A sealed side cover on an underwater camera has small screws only at its rear, and this piece must hold it down further forward. Measured outward from the camera's middle plane, the cover's outside is at 39 mm, with a round recess there 37.2 mm wide and 1 mm deep and a 3.4 mm hole in its centre; behind it a post with an M3 thread ends at 36 mm, and an O-ring sunk in the post's end seals round the screw. Gas inside at 0.5 bar pushes the whole cover outward with about 150 N, sewage and knocks come from outside, and the yearly number is 800.

A single M3 screw head would press on 2 mm of cover right at its hole. The screw's clamping still runs straight down into the post, but a 37 mm disc backs the cover against the gas over the whole recess, which also centres it. Even if the screw took all 150 N alone, an M3 would carry it easily. The cap needs no seal of its own, since the screw draws the cover down on the post's O-ring.

The disc is 2.5 mm thick. The countersink for the screw takes 1.66 mm of that and leaves 0.84 mm of straight hole below. With 1 mm in the recess, the cap stands 1.5 mm proud, and its edges are chamfered 0.4 mm.

Two 3 mm holes lie 14.5 mm from the centre.

Stainless 303 takes the knocks and the sewage. The disc is parted off bar and faced, then drilled and countersunk.

The model, in CadQuery:

```python
"""Cheek cap."""

import cadquery as cq

SIDES = (-1, 1)  # either side of the centre
CLEAR = {1.6: 1.8, 2: 2.4, 2.5: 2.9, 3: 3.4, 4: 4.5, 5: 5.5, 6: 6.6}  # ISO 273 medium
SUNK_HEAD = 2.24  # ISO 10642 head, in diameters
LEAD_IN = 0.4
CHEEK_COVER_Y = 39
CAMERA_Y = 40.5
CAP_D = 37

cap = (
    cq.Workplane("XY")
    .workplane(offset=CHEEK_COVER_Y - 1)
    .circle(CAP_D / 2)
    .extrude(CAMERA_Y - (CHEEK_COVER_Y - 1))
    .faces("|Z")
    .edges()
    .chamfer(LEAD_IN)
)
cap = (
    cap.faces(">Z")
    .workplane(origin=(0, 0, CAMERA_Y))
    .cskHole(CLEAR[3], SUNK_HEAD * 3, 90)
    .pushPoints([(0, s * 14.5) for s in SIDES])
    .hole(3)
)

result = cap
```
